The blade carrier of a folding knife turns on this shaft, which also draws the handle together from one side.

- Datum: underside of its head; depths run inward.
- 0 to 0.6: floor of a loose ring, bore 4.2. The ring's recess for the head is 5.6 across and 1.4 deep.
- 0.6 to 1.6: laminate, hole 4.1.
- 1.6 to 2.8: steel liner, hole 4.0.
- 3.8 to 5.3: the carrier's bore, 4.0, turning through 180° under 327 N sideways.
- 6.3 to 7.5: second liner. Its 4.0 hole has a flat 1.70 from the axis, with corners of 0.8 radius.
- 7.5 to 8.5: laminate, hole 4.1.
- From the far side comes an M2.5 x 0.45 screw, threaded from depth 7.2 to 3.6. Its plain part ends at 8.3.
- The visible end is to be smooth, with no place for a tool, yet the shaft must not spin when the screw is driven.
- Rinsed often. 2,000 a year.

A smooth head can't be held, so the second liner has to do it. The last 2 mm of the shaft carry a flat 1.65 mm from the axis, 0.05 inside the liner's flat. Its corners are rounded to 1.2 mm and so clear the 0.8 mm corners of the hole. The flat starts at depth 5.8, past the carrier's bore, which therefore runs on a full round of 3.97 mm. The side load there is 327/(4 x 1.5) = 54 MPa.

The piece is turned from 303 stainless bar, and the flat is milled. At 7.8 mm long it passes right through the second liner and stops 0.5 mm short of the screw's plain part, which leaves room to take up play.

The M2.5 thread is 5 mm deep, 0.8 more than the screw reaches, in a hole drilled 6.4 deep for the tap. The head, 5.5 mm across with a 0.3 mm dome, fills the ring's recess.

CAD program (FreeCAD, mm):

```python
"""Pivot barrel."""

import FreeCAD as App
import Part
from FreeCAD import Vector
from math import atan2, pi, radians, sqrt, tan

PIVOT, PIVOT_PLAY = 4, 0.03
STEM = PIVOT - PIVOT_PLAY
HEAD_D, HEAD_H, DOME = 5.5, 1.1, 0.3
BARREL_L = 7.8
KEY_L = 2
KEY_FLAT = 1.65
KEY_R = 1.2
PIVOT_THREAD, PIVOT_PITCH, BARREL_TAP, BARREL_DRILL = 2.5, 0.45, 5, 6.4
BREAK = 0.2

Z = Vector(0, 0, 1)


def arc(centre, radius, start, end):
    """An arc in the XY plane, counterclockwise between two angles."""
    return Part.ArcOfCircle(Part.Circle(centre, Z, radius), start, end).toShape()


def key_section(flat, corner):
    """The pivot's round with one flat."""
    r = PIVOT / 2
    y = flat - corner
    x = sqrt((r - corner) ** 2 - y**2)  # centre of the corner's arc
    a = atan2(y, x)
    return Part.Face(Part.Wire([
        arc(Vector(x, y, 0), corner, a, pi / 2),
        Part.makeLine(Vector(x, flat, 0), Vector(-x, flat, 0)),
        arc(Vector(-x, y, 0), corner, pi / 2, pi - a),
        arc(Vector(0, 0, 0), r, pi - a, 2 * pi + a),
    ]))


def headed(shank):
    """A domed head on Z = 0, over a shank given as (r, z) from the head to the tip."""
    r, top = HEAD_D / 2, HEAD_H + DOME
    dome_r = (r**2 + DOME**2) / (2 * DOME)
    mid = Vector(r / 2, 0, top - dome_r + sqrt(dome_r**2 - (r / 2) ** 2))
    points = [(r, HEAD_H), (r, 0), *shank, (0, shank[-1][1]), (0, top)]
    outline = Part.makePolygon([Vector(x, 0, z) for x, z in points])
    dome = Part.Arc(Vector(0, 0, top), mid, Vector(r, 0, HEAD_H)).toShape()
    face = Part.Face(Part.Wire(outline.Edges + [dome]))
    return face.revolve(Vector(0, 0, 0), Z, 360)


def tapped(d, tap, drill_d, drill):
    """A tapped hole from Z = 0 up, with the drill's 118 degree point."""
    points = [
        (0, 0),
        (d / 2, 0),
        (d / 2, tap),
        (drill_d / 2, tap),
        (drill_d / 2, drill),
        (0, drill + drill_d / 2 / tan(radians(59))),
        (0, 0),
    ]
    face = Part.Face(Part.makePolygon([Vector(x, 0, z) for x, z in points]))
    return face.revolve(Vector(0, 0, 0), Z, 360)


r = STEM / 2
part = headed([(r, 0), (r, BREAK - BARREL_L), (r - BREAK, -BARREL_L)])
bore = tapped(PIVOT_THREAD, BARREL_TAP, PIVOT_THREAD - PIVOT_PITCH, BARREL_DRILL)
part = part.cut(bore.translated(Vector(0, 0, -BARREL_L)))

# the flat that keys it in the second liner
key = key_section(KEY_FLAT, KEY_R).extrude(Vector(0, 0, KEY_L))
around_key = Part.makeCylinder(PIVOT, KEY_L).cut(key)

result = part.cut(around_key.translated(Vector(0, 0, -BARREL_L)))
Part.show(result)
```
